In a syringe pump for water, ethanol and solvents at up to 689 bar, this piece runs in a 23 mm bore and passes 28.6 kN to a push tube below. The tube is 22 mm in diameter, with a flat top and an M12 × 1 thread 16 mm deep. From the tube upward the piece carries a wiper of 20 × 23 × 3 mm, a guide ring of 18 × 22.94 × 8 and, directly on that ring, a seal of 18 × 23 × 4, which a screwed retainer with a 14 mm long M12 × 1 stud holds down. Technicians change the seals with a 19 mm spanner, or with a 1/8 in rod put in from the side; we make 400 a year.

Solvents wet the top of this part, so it is 316LN stainless, turned in steps, with the flats milled afterwards. An M12 × 1 stud screws into the tube, and the shoulder above it takes the thrust: 28,600 N on the 187 mm² between the tube's thread and the bevelled rim is 153 MPa, against a yield of 280.

The lowest step is 3.2 mm high and gives the wiper 0.2 mm of play between tube and lip. The lip is 22.4 mm across, so it stays 0.3 mm off the bore and leaves the guiding to the ring. Above it an 18 mm spigot, 12.2 mm high, carries ring and seal, again with 0.2 mm to spare.

The lip is 16 mm high to hold 10 mm of spanner flats. The side hole for the rod is 5 mm deep and sits 8 mm up, below the end of the retainer's drilled hole, so the two never meet.

The part in OpenSCAD (millimetres):

```openscad
// Piston.

$fn = 96;
eps = 0.01;

FINE = 1;
STUD_D = 12;
STUD_L = 14;
STUD_NECK = [10.6, 2];  // diameter, length
STUD_TAP = 16;
LIP_D = 22.4;
LIP_H = 16;
SPIGOT = 18;
SEAL_H = 4;
WIPER_SPIGOT = 20;
WIPER_H = 3;
SEAL_ROOM = SEAL_H + 0.2;
WIPER_ROOM = WIPER_H + 0.2;
WEAR_H = 8;
PISTON_H = WIPER_ROOM + LIP_H + WEAR_H + SEAL_ROOM;
SPANNER = 19;
PISTON_FLATS = [6.5, 16.5];
TOMMY = [3.3, 5];  // takes a 1/8 in rod, well below the retainer's wetted thread
TOMMY_Z = 8;

STUD = [
    [STUD_D / 2 - 0.7, -STUD_L],
    [STUD_D / 2, 0.7 - STUD_L],
    [STUD_D / 2, -STUD_NECK[1]],
    [STUD_NECK[0] / 2, -STUD_NECK[1]],
    [STUD_NECK[0] / 2, 0]
];
SPIGOT_R = SPIGOT / 2 - 0.02;
WIPER_R = WIPER_SPIGOT / 2 - 0.02;
PISTON = concat(STUD, [
    [WIPER_R - 0.2, 0],
    [WIPER_R, 0.5],
    [WIPER_R, WIPER_ROOM],
    [LIP_D / 2, WIPER_ROOM],
    [LIP_D / 2, WIPER_ROOM + LIP_H],
    [SPIGOT_R, WIPER_ROOM + LIP_H],
    [SPIGOT_R, PISTON_H - 0.5],
    [SPIGOT_R - 0.2, PISTON_H]
]);

// A solid turned from an outline of [radius, z].
module turned(profile) {
    rotate_extrude()
        polygon(concat(
            [[0, profile[0][1]]],
            profile,
            [[0, profile[len(profile) - 1][1]]]
        ));
}

// Blind tapped hole down from the origin, drilled three pitches deeper than the thread.
module tapped(d, depth, pitch) {
    translate([0, 0, -depth])
        cylinder(d = d, h = depth + eps);
    translate([0, 0, -depth - 3 * pitch])
        cylinder(d = d - pitch, h = depth + 3 * pitch + eps);
}

module spanner_flats(low, high) {
    for (x = [-SPANNER, SPANNER])
        translate([x, 0, (low + high) / 2])
            cube([SPANNER, SPANNER, high - low], center = true);
}

// Blind hole up from the origin, with a drill point below it.
module tommy_hole(d, depth) {
    rotate_extrude()
        polygon([
            [0, -0.3 * d],
            [d / 2, 0],
            [d / 2, depth + eps],
            [0, depth + eps]
        ]);
}

difference() {
    turned(PISTON);
    translate([0, 0, PISTON_H])
        tapped(STUD_D, STUD_TAP, FINE);
    spanner_flats(PISTON_FLATS[0], PISTON_FLATS[1]);
    translate([0, TOMMY[1] - LIP_D / 2, TOMMY_Z])
        rotate([90, 0, 0])
            tommy_hole(TOMMY[0], TOMMY[1]);
}
```
